400 a year are needed of a bearing housing for a swinging steel frame. It is fixed in an 8 mm side plate and holds an insulating bush. Distances run outward along the pivot axis from the plate's inner face.

- Plate: from 0 to 8 mm, hole 42.4 mm, edge 31 mm from the axis. A 3 mm ring with the same hole lies on its outer face.
- Bush: 33.92 mm outside, bonded in. Its 40 mm flange bears on the housing at 12 mm.
- Thrust washer: 40 mm across and 2 mm thick, between -4.5 and -2.5 mm. It bears outward on the housing and must stay centred.
- A fixed face stands at 15 mm.
- Loads: 960 N radially and up to 900 N along the axis.
- The bores of two housings, one in each side of the frame, must line up after the frame is welded.

Welding will move the bore, so the housing must be weldable and have its working faces cut last. It is turned from S235 and welded in. The bore and both thrust faces are then finished from outside on the boring mill.

A 54 mm collar, 4 mm thick, seats on the plate's inner face and sets the depth. The plate's edge is still 4 mm beyond it, which is room for the weld. The 42 mm spigot passes through plate and ring and ends 1 mm proud of the ring, so the bush's flange meets a machined face and not the ring or its weld.

The bore is 34 mm, which leaves 4 mm of wall and a thin glue gap round the bush. It has a 0.5 mm lead-in. In the collar a recess, 40.4 mm wide and 1.5 mm deep, centres the thrust washer and lets it stand 0.5 mm proud.

The model, in FreeCAD:

```python
"""Inner boss: the bearing housing. z runs outward from the collar's free face, which lies at -4 mm from the plate's inner face."""

import FreeCAD as App
import Part
from FreeCAD import Vector

ARM_T = 8
BOSS_D = 54
BOSS_T = 4
BOSS_SPIGOT = 42
INNER_BOSS_L = ARM_T + 2 * BOSS_T
INNER_BORE = 34
LEAD_IN = 0.5
THRUST_D = 40
THRUST_SUNK = 1.5
THRUST_PLAY = 0.4


def turned(points):
    """A body of revolution about z, from the (radius, z) corners of its half section."""
    corners = [Vector(r, 0, z) for r, z in points]
    profile = Part.Face(Part.makePolygon(corners + corners[:1]))
    return profile.revolve(Vector(0, 0, 0), Vector(0, 0, 1), 360)


def boss_outside(collar, length):
    """Collar on z = 0, then the spigot that goes through the plate and the boss ring."""
    r, s, c = BOSS_D / 2, BOSS_SPIGOT / 2, LEAD_IN
    return [(r - 2 * c, 0), (r, 2 * c), (r, collar), (s, collar), (s, length - c), (s - c, length)]


b, seat, c = INNER_BORE / 2, (THRUST_D + THRUST_PLAY) / 2, LEAD_IN

result = turned([(b, THRUST_SUNK), (seat, THRUST_SUNK), (seat, 0), *boss_outside(BOSS_T, INNER_BOSS_L), (b + c, INNER_BOSS_L), (b, INNER_BOSS_L - c)])
Part.show(result)
```
